Design half of a car connector's handle, below the seam plane z = 0. The centre line starts at the nose's flange, runs 62 mm straight, bends 30° toward -y at 55 mm radius and ends at 180 mm. Across it, the mating half spans 27.5 to -33.5 mm, tapering to ±17. That half has a sealant groove, 1.2 wide, 1.5 deep, 1.5 inside its outline, and 2.9 mm screw holes at (28, 18), (28, -23), (112, ±11), (160, ±11). The nose's 48 mm spigot has a 1.5 mm O-ring; its 57 mm retainer, with a 2.5 mm key slot, starts at 3.4 mm. At 96 mm a saddle clamps the 11 mm cable: arch top z = 5, feet z = -3, screws ±12. The tail takes a 19.8 mm bend relief, flanged to 26, and a 23.9 mm collar. Cable pull 150 N, push 100 N, rain, 230 V inside; 20,000 a year.

Two moulded halves close round a finished cable. PC-ABS V0 insulates, and the walls are 3 mm.

The front wall sits between the nose's flange and the retainer, so push and pull pass through plastic faces. Its 50.3 mm seat squeezes the O-ring by about a quarter. A 2 mm key stops the nose from turning.

The cable's seat lies 4.5 mm below the axis. With the saddle's arch that leaves 9.5 mm for the 11 mm jacket. Two bosses take the 150 N, at most 16.4 mm from axis to wall: 75 x 16.4 / 44 mm3 = 28 MPa, against a yield of 55.

A tongue, 0.9 mm wide and 1.1 high, leaves room for sealant in the groove. Six screws enter through 6 mm pockets and clamp 3 mm of plastic. Their holes lie inside the groove and open to the rain, so sealant goes on the faces of the screw bosses too.

The 24 mm split neck is hooped by the collar, which narrows to 23.9 mm; barbs hold it. The neck's 19 mm bore squeezes the bend relief.

The model, in CadQuery:

```python
"""Lower shell."""

import cadquery as cq
from math import cos, radians, sin, tan

DRAFT, PIN_DRAFT = 1, 0.6
SADDLE_PITCH = 24
SADDLE_W = 8
SADDLE_BORE = 10
SADDLE_DROP = 3
SADDLE_BITE = 0.5
SPIGOT_D = 48
KEY_W = 2
HEAD_L, BEND_R, BEND, HANDLE_L, SHELL = 62, 55, 30, 180, 3
SECTIONS = [  # along the spine, back, belly, half width, fullness of the back
    (0, 27.5, 33.5, 33.5, 2.7), (18, 28, 33.5, 33, 2.7), (36, 28.5, 32, 31.5, 2.7), (54, 28, 28.5, 28.5, 2.7),
    (72, 25.5, 23.5, 24.5, 2.6), (90, 23.5, 21, 22, 2.5), (109, 22.5, 21, 21, 2.4), (128, 22, 21, 21, 2.3),
    (147, 21.5, 21, 21, 2.2), (165, 20.5, 20.5, 20.5, 2), (HANDLE_L, 17, 17, 17, 2)]
GRIP_FROM, GRIP_PITCH, GRIPS, GRIP_DEPTH = 104, 5.5, 11, 0.7
CREASES = [((6, 11), (42, 10), (84, 1)), ((6, 18), (44, 16), (87, 7)), ((6, 23.5), (44, 23), (90, 11)), ((103, 3), (131, -13), (159, -30))]
SHELL_SCREWS = [(28, 18), (28, -23), (112, 11), (112, -11), (160, 11), (160, -11)]  # along the spine and across it
CLAMP_X = 96  # leaves the cores long enough to slide the retainer back for crimping
NECK_D = 24
NECK_L = 10
BARB_Z = 7.5
RELIEF_D = 19


def post(d, root, tip, at):
    """Round posts or cored holes along z, d across at the tip and wider at the root."""
    height = abs(tip - root)
    cone = cq.Solid.makeCone(
        d / 2 + height * tan(radians(PIN_DRAFT)), d / 2, height, cq.Vector(0, 0, 0), cq.Vector(0, 0, tip - root))
    return cq.Workplane("XY", origin=(0, 0, root)).pushPoints(at).eachpoint(lambda loc: cone.moved(loc), True)


def pilot(screw_d, mouth, floor, at):
    """Cored holes for tapping screws."""
    return post(0.82 * screw_d - 2 * abs(floor - mouth) * tan(radians(PIN_DRAFT)), mouth, floor, at)


def turned(*points):
    """Revolves a profile of (diameter, z) about z."""
    return cq.Workplane("XZ").polyline([(d / 2, z) for d, z in points]).close().revolve(360, (0, 0), (0, 1))


def arc_slot(plane, points, width):
    """Outline of a round-ended slot along the arc through three points."""
    start, middle, end = (cq.Vector(x, y, 0) for x, y in points)
    arc = cq.Edge.makeThreePointArc(start, middle, end)
    center = arc.arcCenter()

    def beside(point, side):
        return point + (point - center).normalized() * (side * width / 2)

    first = beside(start, 1)
    return (
        plane.moveTo(first.x, first.y)
        .threePointArc(beside(middle, 1), beside(end, 1))
        .threePointArc(end + arc.tangentAt(1) * (width / 2), beside(end, -1))
        .threePointArc(beside(middle, -1), beside(start, -1))
        .threePointArc(start - arc.tangentAt(0) * (width / 2), first)
        .close()
    )


def cradle(depth):
    """Seat and two bosses under a saddle; the cable runs along x through the origin."""
    bosses = [(0, -SADDLE_PITCH / 2), (0, SADDLE_PITCH / 2)]
    return (
        cq.Workplane("XY", origin=(0, 0, -depth))
        .rect(2.4, SADDLE_PITCH)
        .extrude(depth - SADDLE_DROP, taper=PIN_DRAFT)
        .union(post(7.4, -depth, -SADDLE_DROP, bosses))
        .cut(pilot(3.5, -SADDLE_DROP, -depth, bosses))
        # the rib bites into the jacket
        .cut(cq.Workplane("YZ", origin=(-SADDLE_W / 2, 0, SADDLE_BITE)).circle(SADDLE_BORE / 2).extrude(SADDLE_W))
    )


def spine(along, across=0):
    """A place on the handle's centre line: straight head, bend, straight grip."""
    bend = radians(BEND) * BEND_R
    turn = min(max(along - HEAD_L, 0), bend)
    return (
        cq.Location(cq.Vector(HEAD_L, -BEND_R, 0))
        * cq.Location((0, 0, 0), (0, 0, 1), -BEND * turn / bend)
        * cq.Location(cq.Vector(along - HEAD_L - turn, BEND_R + across, 0))
    )


def handle_form(inset=0):
    """Half of the handle's solid, inset from its skin."""
    wires = []
    for along, back, belly, half, full in SECTIONS:
        end = (along == 0) - (along == HANDLE_L)
        angles = [radians(a) for a in (0, 15, 40, 65)]
        points = [(0, (back - inset) * cos(a) ** (2 / full), (half - inset) * sin(a) ** (2 / full)) for a in angles]
        points += [(0, 0, half - inset)] + [(0, (inset - belly) * cos(a), (half - inset) * sin(a)) for a in angles[::-1]]
        points = [cq.Vector(*p) for p in points]
        arch = cq.Edge.makeSpline(points, [cq.Vector(0, -0.03, 1), cq.Vector(0, -0.03, -1)])
        wire = cq.Wire.assembleEdges([arch, cq.Edge.makeLine(points[-1], points[0])])
        wires.append(wire.moved(spine(along + end * inset) * cq.Location((0, 0, 0), (0, 1, 0), end * PIN_DRAFT)))
    return cq.Solid.makeLoft(wires)


def shell_screws():
    return [spine(*at).toTuple()[0][:2] for at in SHELL_SCREWS]


def shell_seam(width):
    """The middle of a shell's rim, for tongue and groove; on back and belly it runs from the nose's O-ring to the bend relief."""
    outer, inner = (
        cq.Workplane(obj=handle_form((SHELL + side * width) / 2)).faces("<Z").val() for side in (-1, 1))
    return outer.cut(inner).Faces()[0]


NECK = spine(HANDLE_L) * cq.Location((0, 0, 0), (0, 1, 0), 90)


def shell_bores():
    """The seat for the nose's spigot and its O-ring, and the bore for the bend relief."""
    seal, spigot = SPIGOT_D + 2.3, SPIGOT_D + 0.3
    front = turned((0, -5), (seal, -5), (seal, 2.22), (spigot, 2.2), (spigot, SHELL + 1.5), (0, SHELL + 1.5))
    relief = cq.Workplane(cq.Plane(NECK)).workplane(offset=-NECK_L / 2).circle(RELIEF_D / 2).extrude(2 * NECK_L)
    return front.rotate((0, 0, 0), (0, 1, 0), 90).union(relief)


def shell():
    plane = cq.Workplane("XY", origin=(0, 0, 8))
    grips = [spine(GRIP_FROM + k * GRIP_PITCH, 2).toTuple()[0][:2] for k in range(GRIPS)]
    grooves = plane.pushPoints(grips).slot2D(16, 1.8, 55 - BEND).extrude(30)
    for crease in CREASES:
        grooves = grooves.union(arc_slot(cq.Workplane("XY", origin=(0, 0, 8)), crease, 1.4).extrude(30))
    grooves = grooves.cut(handle_form(GRIP_DEPTH))

    # the collar snaps over two opposed barbs on each shell
    neck = (
        turned((0, BARB_Z), (NECK_D + 0.7, BARB_Z), (NECK_D - 0.4, NECK_L), (0, NECK_L))
        .intersect(cq.Workplane("XY").box(6, 2 * NECK_D, NECK_L, centered=(True, True, False)))
        .union(turned((0, -1), (NECK_D, -1), (NECK_D, BARB_Z), (NECK_D - 1, NECK_L), (0, NECK_L)))
    )
    beyond = (
        cq.Workplane("XY")
        .box(2 * NECK_D, 2 * NECK_D, NECK_L, centered=(True, True, False))
        .rotate((0, 0, 0), (0, 1, 0), -DRAFT)
        .translate((0, 0, NECK_L - 0.1))
    )
    upper = cq.Workplane("XY").box(NECK_D, 2 * NECK_D, 4 * NECK_L).translate((-NECK_D / 2, 0, 0))
    neck = neck.cut(beyond).intersect(upper)

    # keys the retainer
    key = cq.Workplane("YX", origin=(SHELL + 2, 0, 31.5)).rect(KEY_W, 6).extrude(6, taper=DRAFT)
    return (
        cq.Workplane(obj=neck.val().moved(NECK))
        .union(handle_form())
        .cut(handle_form(SHELL))
        .cut(grooves)
        .union(key)
        .cut(shell_bores())
    )


bosses = (
    cq.Workplane(obj=cradle(30).val().moved(spine(CLAMP_X)))
    .union(post(9.4, -34, 0, shell_screws()))
    .intersect(handle_form(SHELL / 2).mirror("XY"))
)
tongue = (
    cq.Workplane(obj=cq.Solid.extrudeLinear(shell_seam(0.9), cq.Vector(0, 0, 1.1)))  # leaves room for the sealant
    .cut(shell_bores())
)
lower = (
    shell()
    .mirror("XY")
    .union(bosses)
    .union(tongue)
    .cut(post(6, -34, -SHELL, shell_screws()))
    .cut(post(3.2, -SHELL, 0, shell_screws()))
)

result = lower
```
